- Caps the top of a sliding leg on a shower chair and guides it on the frame tube inside.
- Datum: top edge of the leg, a tube of 28 mm outside and 25.6 mm bore.
- The leg has two opposite 3.5 mm holes, centred 8 mm below the datum, to hold this part.
- The frame tube, 25 mm, slides through above the datum and must not be scratched.
- A 25.2 mm plug on that tube's end must pass through when the leg is taken off or put on.
- Side load between leg and frame tube: up to about 215 N.
- Users' hands touch it; wet and soapy.
- Needed: 240,000 a year.

Metal sliding on metal would scratch and rattle, so this is an injection-moulded PP ring, 18 mm high and 33.5 mm across at its middle.

A 4 mm lip sits on the leg's top edge and runs on the frame tube. Its bore is 25.4 mm: 0.4 mm of play on the tube, and still 0.2 mm wider than the plug that must pass. Lead-ins of 0.6 mm on both sides of the lip help the plug through either way. On the remaining land, 215 N gives about 3 MPa.

Below the lip the bore grips the leg with 0.1 mm of interference and opens downward by 1 degree of draft. Two domed pips snap into the leg's holes. They stand 0.7 mm into the 1.2 mm wall, so they can't rub on the frame tube. The outside is barrel-shaped with rounded ends, for the hands.

CAD program (FreeCAD, mm):

```python
"""Collar. Its lip sits on the top of a lower leg and runs on the frame tube; its pips snap into two holes of the leg.
Z runs up the leg from the ring's lower end, which lies 14 mm below the leg's top edge."""

import FreeCAD as App
import Part
from FreeCAD import Vector
from math import radians, tan

DRAFT = 1
FRAME_D = 25
LEG_D = 28
COLLAR_D, COLLAR_END_D, COLLAR_H, COLLAR_LIP = 33.5, 32, 18, 4
PIP_Z = 6
PIP_R = 2.5
PIP_H = 0.7
PRESS, PLAY, LEAD = 0.1, 0.4, 0.6  # plastic on tube: interference, running clearance, lead-in

grip, lip, seat = (LEG_D - PRESS) / 2, (FRAME_D + PLAY) / 2, COLLAR_H - COLLAR_LIP
mouth = grip + (seat - LEAD) * tan(radians(DRAFT))
outside = Part.Arc(
    Vector(COLLAR_END_D / 2, 0, 0),
    Vector(COLLAR_D / 2, 0, COLLAR_H / 2),
    Vector(COLLAR_END_D / 2, 0, COLLAR_H),
).toShape()
inside = Part.makePolygon([
    Vector(COLLAR_END_D / 2, 0, COLLAR_H),
    Vector(lip + LEAD, 0, COLLAR_H),
    Vector(lip, 0, COLLAR_H - LEAD),
    Vector(lip, 0, seat + LEAD),
    Vector(lip + LEAD, 0, seat),
    Vector(grip, 0, seat),
    Vector(mouth, 0, LEAD),
    Vector(mouth + LEAD, 0, 0),
    Vector(COLLAR_END_D / 2, 0, 0),
])
profile = Part.Face(Part.Wire([outside] + inside.Edges))
collar = profile.revolve(Vector(0, 0, 0), Vector(0, 0, 1), 360)
rims = [
    e for e in collar.Edges
    if isinstance(e.Curve, Part.Circle) and abs(e.Curve.Radius - COLLAR_END_D / 2) < 0.01
]
collar = collar.makeFillet(LEAD, rims)

pip = Part.makeSphere(
    PIP_R, Vector(0, LEG_D / 2 - PIP_H + PIP_R, PIP_Z), Vector(0, 1, 0), -90, -15, 360
)
collar = collar.fuse(pip).fuse(pip.rotated(Vector(0, 0, 0), Vector(0, 0, 1), 180))

result = collar
Part.show(result)
```
